- One of the two inner rails on which a 500 × 500 mm dish rack slides through a dishwasher, from either side.
- Datum: the rack's underside, x from the machine's middle along the rack's travel.
- Below lie four 8 mm crossing rods at x ±150 and ±215, their tops 8 mm under the datum. The rail is fixed to them.
- The rack arrives over rims at x ±315 that are 5 mm below the datum, and must climb without catching.
- The shut hood's walls stand at x ±299.
- A spray arm turns 34 mm below the datum, to a radius of 250 mm; the rail should hide little of its water.
- Load: 15 kg of rack and dishes. A sagging rack may rest on the two inner rails alone, 75 N each.
- Hot water and detergent; 3,000 a year.

Round rod hides little spray and has no edge to catch a rack. The crossing rods leave 8 mm under the rack, so the rail is 8 mm rod in stainless 304, bent, welded at the crossings and electropolished with the whole support.

With 75 N midway between the inner crossings, the stress is 75 × 300 / 4 / 50.3 mm³ = 112 MPa, about half the yield.

The top is straight to x ±230, past the outer crossings, so every weld lies on straight rod. From there it slopes down 7 mm over 34 mm. The slope ends 2 mm lower than the rim, so an arriving rack meets a ramp and rides up.

Beyond x ±264 the rod turns down at 60° for 24 mm, which keeps its cut end away from the rack. The end stays 19 mm inside the hood's wall and outside the spray arm's circle. Every bend has a 12 mm radius, so one tool makes them all.

The model, in FreeCAD:

```python
"""Short runner; z = 0 is the rod's axis, 4 mm below the rack's underside."""

import FreeCAD as App
import Part
from FreeCAD import Vector
from math import cos, radians, sin, tan

ROD = 8
ROD_BEND = 12
SHORT_RUNNER = (264, 24, 60)
RAMP_L, RAMP_H = 34, 7  # a runner's ends lead the rack up from a table on the rim


def bent(d, radius, *points):
    """Rod along the points."""
    points = [Vector(x, 0, z) for x, z in points]
    edges = []
    last = points[0]
    for a, b, c in zip(points, points[1:], points[2:]):
        back, ahead = (a - b).normalize(), (c - b).normalize()
        half = back.getAngle(ahead) / 2
        setback = radius / tan(half)
        start, end = b + back * setback, b + ahead * setback
        middle = b + (back + ahead).normalize() * (radius / sin(half) - radius)
        edges.append(Part.LineSegment(last, start).toShape())
        edges.append(Part.Arc(start, middle, end).toShape())
        last = end
    edges.append(Part.LineSegment(last, points[-1]).toShape())
    path = Part.Wire(edges)
    profile = Part.Wire(Part.makeCircle(d / 2, points[0], points[1] - points[0]))
    return path.makePipeShell([profile], True, False)


def runner_path(x, drop, angle):
    dx, dz = drop * cos(radians(angle)), drop * sin(radians(angle))
    end = [(x - RAMP_L, 0), (x, -RAMP_H), (x + dx, -RAMP_H - dz)]
    return [(-u, w) for u, w in end[::-1]] + end


result = bent(ROD, ROD_BEND, *runner_path(*SHORT_RUNNER))
Part.show(result)
```
